This panel covers the right side of a tracked mower's engine bay, above the track. It comes off for work on the clutch.

- Datum: y behind the bulkhead's front face, z above the ground, x right of the middle.
- Bulkhead: M6 threads at x = 244, z = 367 and 449.
- A hull flange, x = 232 to 272, y = 185 to 495, rises rearward at 27° and supports the panel's top, whose outer face passes z = 465 at y = 0.
- A hoop's foot stands on the panel there. Its two M6 screws are at x = 255, 40 mm up and down the slope from y = 240.
- A top plate reaches out to x = 222. Its M6 screw is at x = 212, y = 510.
- The track, x = 258 to 408, has its top on a line from (y 22, z 268) to (685, 531).
- A rear hood starts 2 mm behind the panel, at y = 544 on top.
- Branches, rain, washing.
- 300 a year.

The panel must meet a sloping flange, a vertical bulkhead and a track that rises to the rear. Flat faces with straight bends can do all three, so it is one laser-cut blank of 2 mm DC01, folded on the brake and powder coated.

The top face follows the 27° slope and reaches in to x = 202, which puts 20 mm under the top plate. It is clamped between the hoop's foot and the hull flange, so the hoop's load passes straight through the sheet. The side face leans out toward the rear by 6.6°. Its lower edge rises at 21.3°, nearly parallel to the track, and stays about 37 to 41 mm above it.

A small triangular face at the rear corner leads the shape into the hood. The front edge folds inward to x = 235 and carries the two bulkhead screws. All screw holes are 6.6 mm.

The model, in FreeCAD:

```python
"""Side panel right. Here x runs to the left of the middle, so the panel lies at negative x; y and z are the brief's."""

import math
import FreeCAD as App
import Part
from FreeCAD import Vector

SKIN = 2  # covers and guards
CLEAR = {5: 5.5, 6: 6.6, 8: 9, 10: 11, 12: 13.5, 16: 16.3}  # clearance holes
NOSE_X, NOSE_Z, NOSE_LOW = 256, 464, 335  # front corner of a side panel
SHOULDER = 27  # slope of the shoulders
FLARE = 6.6  # the sides spread toward the rear
SILL_Y, SILL_Z, SILL_SLOPE = 55, 322, 21.3  # lower edge, along the track
SHOULDER_IN, SHOULDER_END = 202, 481
LID_HALF = 246
LID_Y = 542
SEAM_TOP = (575, 698)
SEAM_LOW_Y = 608
NOSE_FLANGE_X, NOSE_BOLT_X, NOSE_BOLT_Z = 235, 244, (367, 449)
BROW_BOLT = (212, 510)
HOOP_Y = 240
FOOT_BOLT_X = 255
FOOT_BOLT_PITCH = 80
X = Vector(1, 0, 0)


def tan(degrees):
    return math.tan(math.radians(degrees))


def holes(plane, d, points, reach=12):
    """Round holes that go so far to each side of the plane."""
    return [Part.makeCylinder(d / 2, 2 * reach, Vector(x, y, -reach)).transformed(plane.toMatrix()) for x, y in points]


def polygon(points):
    return Part.Face(Part.makePolygon(points + points[:1]))


def folded(t, faces, out):
    """Sheet metal from the corners of its faces, with bends of inside radius t. The metal lies behind the first face, which looks toward out.
    Each further face is bent up from the first one that shares an edge with it; other shared edges become corner seams."""
    key = lambda p: tuple(round(v, 2) + 0 for v in tuple(p))
    rings = [[Vector(*p) for p in face] for face in faces]
    rims = lambda ring: [(key(a), key(b)) for a, b in zip(ring, ring[1:] + ring[:1])]
    normal = lambda ring: sum((a.cross(b) for a, b in zip(ring, ring[1:] + ring[:1])), Vector()).normalize()
    if normal(rings[0]).dot(out) < 0:
        rings[0].reverse()
    setback, bends = {}, {}
    for k, ring in enumerate(rings[1:], 1):
        if any(edge in rims(earlier) for earlier in rings[:k] for edge in rims(ring)):
            ring.reverse()
        shared = [(j, (b, a)) for j in range(k) for a, b in rims(ring) if (b, a) in rims(rings[j])]
        for count, (j, (a, b)) in enumerate(shared):
            start, end = (next(p for p in ring if key(p) == corner) for corner in (a, b))
            along = (end - start).normalize()
            angle = math.atan2(normal(rings[j]).cross(normal(ring)).dot(along), normal(rings[j]).dot(normal(ring)))
            if count == 0:
                setback[a, b] = setback[b, a] = (2 * t if angle > 0 else t) * math.tan(abs(angle) / 2)
                bends[a, b] = bends[b, a] = dict(start=start, along=along, angle=angle, parent=j, span=[0, (end - start).Length])
            else:
                setback[a, b] = setback[b, a] = t * math.tan(max(angle, 0) / 2) + 0.05
    corners = []
    for ring in rings:
        n, edges, found = normal(ring), rims(ring), []
        for i, p in enumerate(ring):
            pair = edges[i - 1], edges[i]
            ins = n.cross(p - ring[i - 1]).normalize(), n.cross(ring[(i + 1) % len(ring)] - p).normalize()
            s, c = [setback.get(edge, 0) for edge in pair], ins[0].dot(ins[1])
            shift = ins[0] * s[0] + ins[1] * s[1]
            if all(s):
                shift = (ins[0] * (s[0] - s[1] * c) + ins[1] * (s[1] - s[0] * c)) * (1 / (1 - c * c))
            for edge in (edge for edge in pair if edge in bends and all(s)):  # a corner relief shortens the bend
                bend = bends[edge]
                at = (p + shift - bend["start"]).dot(bend["along"])
                if key(p) == key(bend["start"]):
                    bend["span"][0] = max(bend["span"][0], at + 1.5, 1.5)
                else:
                    bend["span"][1] = min(bend["span"][1], at - 1.5, (p - bend["start"]).Length - 1.5)
            found.append((p, p + shift, pair, ins))
        corners.append(found)
    solids = []
    for j, (ring, found) in enumerate(zip(rings, corners)):
        n, points = normal(ring), []
        for p, moved, pair, ins in found:
            ends = [bends[e]["start"] + bends[e]["along"] * bends[e]["span"][key(p) != key(bends[e]["start"])] + inward * setback[e] if e in bends else None
                    for e, inward in zip(pair, ins)]
            keep = sum(e is not None for e in ends) < 2 and all(e is None or (e - moved).Length > 1 for e in ends)
            points += [q for q in (ends[0], moved if keep else None, ends[1]) if q is not None]
            bend = bends.get(pair[1])
            if bend and bend["parent"] == j:
                a, b = (bend["start"] + bend["along"] * s + ins[1] * setback[pair[1]] for s in bend["span"])
                hinge = a - n * (2 * t) if bend["angle"] > 0 else a + n * t
                section = polygon([a, b, b - n * t, a - n * t])
                solids.append(section.revolve(hinge, bend["along"] * math.copysign(1, bend["angle"]), math.degrees(abs(bend["angle"]))))
        solids.append(polygon(points).extrude(n * -t))
    return solids[0].fuse(solids[1:], 1e-4).removeSplitter()


def lips(face, edges, by):
    """Faces for folded: a flange on each of the numbered edges of a face."""
    pairs = [(face[k], face[(k + 1) % len(face)]) for k in edges]
    return [[a, b, tuple(Vector(*b) + by), tuple(Vector(*a) + by)] for a, b in pairs]


def handed(faces, side):
    return [[(side * p[0], *p[1:]) for p in face] for face in faces]


def facing(y):
    """The front view's plane at y: its points are (x, z), its normal points forward."""
    return App.Placement(Vector(0, y, 0), App.Rotation(X, 90))


def shoulder_z(y):
    return NOSE_Z + (y + SKIN) * tan(SHOULDER)


def shoulder(y):
    """The plane of the shoulders' slope, with its origin at y."""
    return App.Placement(Vector(0, y, shoulder_z(y)), App.Rotation(X, SHOULDER))


def flank(y, z=None):
    """A point on the left flank; on its lower edge if no height is given."""
    return NOSE_X + (y + SKIN) * tan(FLARE), y, SILL_Z + (y - SILL_Y) * tan(SILL_SLOPE) if z is None else z


def foot_bolts(side):
    return [(side * FOOT_BOLT_X, way * FOOT_BOLT_PITCH / 2) for way in (-1, 1)]


side = -1

nose, knee = flank(-SKIN, NOSE_Z), flank(SHOULDER_END, shoulder_z(SHOULDER_END))
peak, seam = (LID_HALF, LID_Y, shoulder_z(LID_Y)), flank(*SEAM_TOP)
flank_face = [nose, knee, seam, flank(SEAM_LOW_Y), flank(SILL_Y), flank(-SKIN, NOSE_LOW)]
top = [nose, knee, peak, (SHOULDER_IN, *peak[1:]), (SHOULDER_IN, *nose[1:]), (NOSE_FLANGE_X, *nose[1:])]
panel = folded(SKIN, handed([flank_face, top, [knee, seam, peak], *lips(flank_face, [5], X * (NOSE_FLANGE_X - NOSE_X))], side), X * side)
panel = panel.cut(
    holes(facing(0), CLEAR[6], [(side * NOSE_BOLT_X, z) for z in NOSE_BOLT_Z], SKIN + 1)
    + holes(shoulder(HOOP_Y), CLEAR[6], foot_bolts(side))
    + holes(shoulder(BROW_BOLT[1]), CLEAR[6], [(side * BROW_BOLT[0], 0)])
)

result = panel
Part.show(result)
```
